Players lean on the window of a handheld game with up to 5 N, and the display glass behind it must never be touched. The glass lies 1.8 mm below the surface on which a dark film is stuck; the film has a 56 × 35.6 mm window and must lie flat over this part's edge. The case below has a 58 × 37.6 mm opening and can be cut back round it for a seat, within 68 × 46 mm, if 0.8 mm of plastic stays above the glass. The picture must be seen clearly through it, and 100,000 a year are needed.

Stiffness sets the thickness. With 0.8 mm of case kept below it, a pane flush with the film's seat can be 1 mm thick, and that leaves 0.8 mm of air over the glass. In polycarbonate, 5 N in the middle bends it by 0.17·F·b²/(E·t³) = 0.17·5·37.6²/2300 = 0.52 mm, so it stays clear by 0.28 mm. Half the thickness would leave only an eighth of the bending stiffness.

Polycarbonate is clear and doesn't shatter under a knock. The pane is flat, so it is cut from sheet on a steel-rule die, with no mould to pay for.

It measures 62 × 41.6 mm. That gives a 2 mm border to bond to the seat all round, and puts its edge 3 mm behind the film, out of sight. The corners have a 0.8 mm radius.

The model, in FreeCAD:

```python
"""Window pane."""

import FreeCAD as App
import Part
from FreeCAD import Vector

FILM_R = 0.8
WINDOW_L, WINDOW_W = 56, 35.6  # cut out of the dark film over a clear pane, since nothing is printed
PANE_T = 1
PANE_LAP = 3

length = WINDOW_L + 2 * PANE_LAP
width = WINDOW_W + 2 * PANE_LAP

pane = Part.makeBox(length, width, PANE_T, Vector(-length / 2, -width / 2, 0))
upright = [
    e for e in pane.Edges
    if abs(e.Vertexes[0].Z - e.Vertexes[1].Z) > PANE_T / 2
]
result = pane.makeFillet(FILM_R, upright)

Part.show(result)
```
